The outer half of a robot mower's 330 mm rear wheel joins hub and tyre. Positions run outward from the wheel's mid-plane. The steel hub ends in a square flange of 31.75 mm, corners turned to 42 mm diameter, from -4 to +4 mm, with four M5 threads on a 31 mm circle, toward its corners. Behind it the axle housing, 46 mm across, stands still and ends at -5.5 mm. The axle's washer, 15 mm across, and its screw stand on the flange's face. The tyre's seat is 279 to 280 mm in bore; in its middle is a bead 6 mm wide with a 270 mm bore, to be gripped between both wheel halves. At 30.2 mm from the mid-plane each end of the seat steps out to 282.8 mm. The inner half offers eight columns ending at +14.5 mm on a 250 mm circle, from which 4.2 mm tapping screws stand out 13 mm. A hub cap with a 45.8 mm bead, its crest 2.1 mm above its foot, snaps in outside. Loads: 18 N m peak, 93 N weight. Mud, stones; 6,000 a year.

Torque should not depend on screw friction in plastic, so the hub's square flange drives a square socket, 5 mm deep behind its lead-in. At 18 N m its sides press with about 3 × 18,000 / (4 × 5 × 13.75²) = 14 MPa at the edges. PP-GF30 bears that, and it moulds well at this size. The socket's corner radii are 2.5 mm, which clears the edges of the flange's turned corners by 0.06 mm; radii of 3 mm would foul them by up to 0.03 mm.

The 3.5 mm web lies on the flange, held by four M5 screws; a steel plate under their heads spreads the force. A 19 mm hole clears the axle's washer.

From there a dish about 3.4 mm thick runs to the rim, with eight ribs about 2 mm thick behind it. The rim's flange, 282 mm across, holds the tyre's side. A thin cylinder slips into the tyre and ends 2.4 mm from the mid-plane, so that it presses its side of the 3 mm half bead by 0.6 mm.

Eight bosses meet the columns at +14.5 mm, with pilots 14.5 mm deep. The cap's recess has four lips, cored through windows in its floor.

The model, in FreeCAD:

```python
"""Wheel disc."""

import math
import FreeCAD as App
import Part
from FreeCAD import Vector

WALL = 3
DRAFT, CORE_DRAFT = 1, 0.55
TAPPING_PILOT = {2.9: 2.5, 4.2: 3.6, 4.8: 4.1}
CLEARANCE = {2.9: 3.4, 3: 3.4, 4: 4.5, 4.2: 4.6, 4.8: 5.3, 5: 5.5, 6: 6.6}
POST_D = 9
SNAP_HEIGHT = 2.7
REAR_HALF_TRACK = 206
HUB_FACE = 210
HUB_SQUARE = 31.75
HUB_PCD = 31
TYRE_SEAT = 140
BEAD_HALF = 3
BEAD_GRIP = 0.8 * BEAD_HALF  # the rim's halves squeeze the bead between them
FLANGE_R, FLANGE_FACE, RIM_SCREW_R, RIM_SCREWS, RIM_JOINT = 141, 33, 125, 8, 14.5
DISH = [(25, 10), (93, 2), (99, 4), (102, 9), (106, 27), (113, FLANGE_FACE)]
HUB_CAP_R = 23
WEB_Z = HUB_FACE - REAR_HALF_TRACK
WEB_T = 3.5
WHEEL_SOCKET = 6

ORIGIN, X_AXIS, Z_AXIS = Vector(0, 0, 0), Vector(1, 0, 0), Vector(0, 0, 1)


def lean(height, degrees=DRAFT):
    return height * math.tan(math.radians(degrees))


def polar(radius, count, start=0):
    return [(radius * math.cos(a), radius * math.sin(a)) for a in (math.radians(start + 360 * k / count) for k in range(count))]


def oblong(width, height, radius, x=0, y=0):
    return [(x + i * width / 2, y + j * height / 2, radius) for i, j in ((1, -1), (1, 1), (-1, 1), (-1, -1))]


def inset(corners, by):
    """The rounded polygon that runs so far inside another."""
    moved = []
    for a, b, c in zip(corners[-1:] + corners, corners, corners[1:] + corners[:1]):
        u = Vector(b[0] - a[0], b[1] - a[1], 0).normalize()
        v = Vector(c[0] - b[0], c[1] - b[1], 0).normalize()
        p = Vector(b[0], b[1], 0) + Vector(-u.y - v.y, u.x + v.x, 0) * (by / (1 + u.dot(v)))
        moved.append((p.x, p.y, b[2] and max(b[2] - math.copysign(1, u.cross(v).z) * by, 0.5)))
    return moved


def rounded(corners):
    """A face in XY through corners (x, y) or (x, y, radius)."""
    ends, edges = [], []
    for a, b, c in zip(corners[-1:] + corners, corners, corners[1:] + corners[:1]):
        p, radius = Vector(b[0], b[1], 0), b[2] if len(b) > 2 else 0
        if not radius:
            ends.append((p,))
            continue
        u = (Vector(a[0], a[1], 0) - p).normalize()
        v = (Vector(c[0], c[1], 0) - p).normalize()
        half = u.getAngle(v) / 2
        middle = (u + v).normalize()
        ends.append((p + u * (radius / math.tan(half)), p + middle * (radius / math.sin(half) - radius), p + v * (radius / math.tan(half))))
    for here, there in zip(ends, ends[1:] + ends[:1]):
        if len(here) > 1:
            edges.append(Part.Arc(*here).toShape())
        edges.append(Part.LineSegment(here[-1], there[0]).toShape())
    return Part.Face(Part.Wire(edges))


def drafted(corners, z0, z1, degrees=DRAFT, by=0):
    """A prism of this outline, less by, at z0; it narrows toward z1 by the draft."""
    wires = [rounded(inset(corners, by + lean(abs(z - z0), degrees))).OuterWire.translated(Vector(0, 0, z)) for z in (z0, z1)]
    return Part.makeLoft(wires, True, True)


def section(profile):
    """The face that a profile of (radius, z) revolves from. It stands in line with a rib, clear of the snap lips, so no seam splits a face."""
    return rounded(profile).rotated(ORIGIN, X_AXIS, 90).rotated(ORIGIN, Z_AXIS, 180 / RIM_SCREWS)


def spun(profile, x=0, y=0):
    return section(profile).revolve(ORIGIN, Z_AXIS, 360).translated(Vector(x, y, 0))


def peg(d, z0, z1, degrees=0, x=0, y=0):
    """A pin or hole of diameter d at z0 that narrows toward z1 by the draft."""
    return spun([(0, z0), (d / 2, z0), (d / 2 - lean(abs(z1 - z0), degrees), z1), (0, z1)], x, y)


def pilot(screw, z0, z1, x=0, y=0):
    """The cored hole for a tapping screw that enters at z0."""
    return peg(TAPPING_PILOT[screw], z0, z1, CORE_DRAFT, x, y)


def snap_windows(r, floor):
    return copies(drafted(oblong(3, 8, 0, r - 1.25), floor - 6, floor + SNAP_HEIGHT, DRAFT), 4)


def snap_lips(r, floor):
    """Four lips in a round recess that catch a cap's bead; windows in the recess's floor core them."""
    z = floor + SNAP_HEIGHT
    ring = spun([(r + 0.5, z), (r - 0.6, z), (r - 0.55, z + 0.6), (r + 0.5, z + 1.7)])
    return copies(ring.common(drafted(oblong(r, 7.4, 0, r), z, z + 2, 3)), 4)


def copies(solid, count, start=0):
    return [solid.rotated(ORIGIN, Z_AXIS, start + 360 * k / count) for k in range(count)]


def rim_seat(side):
    """The tyre's seat on one side of the wheel. It slips into the tyre, and its end grips the bead."""
    return spun([(r, side * z) for r, z in [(TYRE_SEAT - 3.3, FLANGE_FACE - 1), (TYRE_SEAT - 2.9, BEAD_GRIP), (TYRE_SEAT - 0.65, BEAD_GRIP), (TYRE_SEAT - 0.25, FLANGE_FACE - 1)]])


DISH_BACK = [(113 + 1, FLANGE_FACE - WALL), (109, 25.5), (105, 8), (101, 1.5), (93.5, -1.4), (25.4, 6.6)]

web = WEB_Z + WEB_T
disc = spun([(9.5, WEB_Z), (9.5, web), (HUB_CAP_R, web), (HUB_CAP_R + 0.08, DISH[0][1] + 2), (DISH[0][0], DISH[0][1] + 2), (DISH[0][0] + 0.5, DISH[0][1]), (*DISH[1], 15), (*DISH[2], 5), (*DISH[3], 10), *DISH[4:], (FLANGE_R - 0.1, FLANGE_FACE, 1), (FLANGE_R, FLANGE_FACE - WALL), *DISH_BACK, (24.9, WEB_Z)])
disc = disc.fuse(rim_seat(1))

square, mouth = oblong(HUB_SQUARE + 0.15, HUB_SQUARE + 0.15, 2.5), WEB_Z - WHEEL_SOCKET  # the socket for the hub's flange; its radii clear the flange's turned corners
disc = disc.fuse(drafted(square, WEB_Z, mouth, DRAFT, -WALL)).removeSplitter()
disc = disc.cut([drafted(square, WEB_Z, mouth, -0.6), drafted(square, mouth, mouth + 1, 40, -0.8)])

rib = drafted(oblong(76, 1.8, 0, 58), -4, 12, -DRAFT).common(spun([(19, -5), (100, -5), (100, 3), (93, 0.5), (25, 8), (22, 6), (19, 6)]))
disc = disc.fuse(copies(rib, RIM_SCREWS, 180 / RIM_SCREWS)).removeSplitter()

disc = disc.fuse(snap_lips(HUB_CAP_R, web)).removeSplitter()
disc = disc.cut(snap_windows(HUB_CAP_R, web))

screws = polar(RIM_SCREW_R, RIM_SCREWS)
disc = disc.fuse([peg(POST_D - 0.4, RIM_JOINT, FLANGE_FACE - 1, -0.6, *p) for p in screws]).removeSplitter()
disc = disc.cut([pilot(4.2, RIM_JOINT, FLANGE_FACE - 4, *p) for p in screws] + [peg(10, FLANGE_FACE, FLANGE_FACE - 1.5, 15, *p) for p in screws])
disc = disc.cut([peg(CLEARANCE[5], 0, 10, 0, *p) for p in polar(HUB_PCD / 2, 4, 45)])

result = disc.removeSplitter()
Part.show(result)
```
